A welder leads the robot by hand and presses buttons just behind the torch. Design the body that holds those buttons; it is also the first link of the torch's holder. One per arm, so 1,500 a year.

Datum: the robot's tool face, z = 0, with the part below it.
- Tool face: ISO 9409-1-50-4-M6. It has a recess of Ø31.5, four M6 threads on Ø50 at 45°, 10 mm deep, and a 6 mm pin on Ø50 at 0°, 6 mm proud.
- Next piece, at z = −48: a spigot of Ø31.46, 3 mm high, and four M6 screws on Ø50, turned 30° from those above, reaching 8 mm up. It is located by a 6 mm pin at 195°.
- Two push buttons at 90° and 270°, and a cable gland at 0°. All are M12 × 1 and need up to 16 mm behind their seat. Their wires must meet inside.

Keep within Ø100. The torch can load the joint with 56 N·m. Spatter and gloves are normal.

The ring has to be gripped, wired and bolted through, so I turn it from 6061-T6 and mill it hollow from below.

At the top a 12 mm floor takes M6 × 20 screws, which leaves 8 mm in the robot's threads. A spigot 3 mm high centres it, and a hole for the pin sets its angle. Three screw heads sit in pockets and the fourth in a counterbore, all reached from below. Ribs 11 mm wide stay between the pockets and carry the lower M6 threads. The 30° turn keeps threads and heads 12.9 mm apart, centre to centre.

The grip is Ø82 and 40 mm high, with a narrower foot of Ø70. Three round flats, 39.5 mm from the axis, carry the M12 × 1 threads at half height. Behind each a Ø11 passage runs into the central recess of Ø31.5, where the wires meet. That recess also centres the next piece.

The model, in CadQuery:

```python
"""Teach ring."""

import math
import cadquery as cq

SLIP = 0.02  # a side, on pilots
LEAD_IN = 0.5
THREAD_PITCH = {2: 0.4, 3: 0.5, 4: 0.7, 5: 0.8, 6: 1, 8: 1.25}
CLEARANCE = {3: 3.4, 4: 4.5, 5: 5.5, 6: 6.6, 8: 9}


def polar(r, degrees):
    return (r * math.cos(math.radians(degrees)), r * math.sin(math.radians(degrees)))


ISO_R = 25
ISO_RECESS_R = 15.75
ISO_PIN = 6
TEACH_R = 41
TEACH_LENGTH = 48
TEACH_BORE = 12.5
BUTTON_DROP = 24
BUTTON_FLAT = 39.5
STACK_GRIP, STACK_SPIGOT, STACK_TURN, WASHER_SINK = 12, 3, 30, 12.5
STACK_POCKET_R, STACK_RIB, METAL_THREAD = 31, 11, 10
STACK_PIN = 165
STACK_PIN_DEPTH = 7


def tap_drill_depth(d, depth):
    return depth + 2 * THREAD_PITCH[d]


def iso_spots(turn=0):
    return [polar(ISO_R, 45 + turn + 90 * k) for k in range(4)]


def teach_ring_profile():
    spigot = ISO_RECESS_R - SLIP
    foot = TEACH_R - 6
    return [
        (TEACH_BORE, -STACK_GRIP),
        (ISO_RECESS_R, -STACK_GRIP),
        (ISO_RECESS_R, LEAD_IN - TEACH_LENGTH),
        (ISO_RECESS_R + LEAD_IN, -TEACH_LENGTH),
        (foot - 1, -TEACH_LENGTH),
        (foot, 1 - TEACH_LENGTH),
        (foot, 8 - TEACH_LENGTH),
        (TEACH_R - 2, 8 - TEACH_LENGTH),
        (TEACH_R, 10 - TEACH_LENGTH),
        (TEACH_R, -2),
        (TEACH_R - 2, 0),
        (spigot, 0),
        (spigot, STACK_SPIGOT - LEAD_IN),
        (spigot - LEAD_IN, STACK_SPIGOT),
        (TEACH_BORE, STACK_SPIGOT),
    ]


def stack_pockets(length):
    """Three pockets between the ribs that carry the threads; the fourth quarter holds the dowel."""
    near = STACK_RIB / 2
    far = math.sqrt(STACK_POCKET_R**2 - near**2)
    pocket = (
        cq.Workplane("XY", origin=(0, 0, -STACK_GRIP))
        .moveTo(near, near)
        .lineTo(far, near)
        .threePointArc(polar(STACK_POCKET_R, 45), (near, far))
        .close()
        .extrude(-length)
        .edges("|Z")
        .fillet(6.5)
    )
    return [pocket.rotate((0, 0, 0), (0, 0, 1), 45 + STACK_TURN + quarter) for quarter in (0, 180, 270)]


def stack_disc(profile, length, pin=STACK_PIN):
    """pin: the direction of the dowel that comes from above."""
    top = cq.Workplane("XY")
    grip = cq.Workplane("XY", origin=(0, 0, -STACK_GRIP))
    bottom = cq.Workplane("XY", origin=(0, 0, -length))

    disc = cq.Workplane("XZ").polyline(profile).close().revolve(360, (0, 0, 0), (0, 1, 0))
    disc = disc.cut(top.pushPoints(iso_spots()).circle(CLEARANCE[6] / 2).extrude(-length))
    for pocket in stack_pockets(length):
        disc = disc.cut(pocket)
    disc = disc.cut(grip.pushPoints([iso_spots()[2]]).circle(WASHER_SINK / 2).extrude(-length))

    # blind tapped holes, from the bottom upward
    threads = iso_spots(STACK_TURN)
    disc = disc.cut(bottom.pushPoints(threads).circle(6 / 2).extrude(METAL_THREAD))
    disc = disc.cut(
        bottom.pushPoints(threads).circle((6 - THREAD_PITCH[6]) / 2).extrude(tap_drill_depth(6, METAL_THREAD))
    )

    disc = disc.cut(top.pushPoints([polar(ISO_R, pin)]).circle(ISO_PIN / 2 + SLIP).extrude(-STACK_PIN_DEPTH))
    return disc.cut(
        bottom.pushPoints([polar(ISO_R, STACK_PIN + STACK_TURN)]).circle(ISO_PIN / 2).extrude(STACK_PIN_DEPTH)
    )


def make_teach_ring():
    ring = stack_disc(teach_ring_profile(), TEACH_LENGTH, pin=0)
    flat = cq.Workplane("YZ", origin=(BUTTON_FLAT, 0, -BUTTON_DROP))
    port = (
        flat.circle(9).extrude(3)
        .union(flat.circle(6).extrude(-12))  # M12 x 1
        .union(flat.circle(5.5).extrude(8 - BUTTON_FLAT))
    )
    # The cable gland, then the two buttons.
    for angle in (0, 90, 270):
        ring = ring.cut(port.rotate((0, 0, 0), (0, 0, 1), angle))
    return ring


result = make_teach_ring()
```
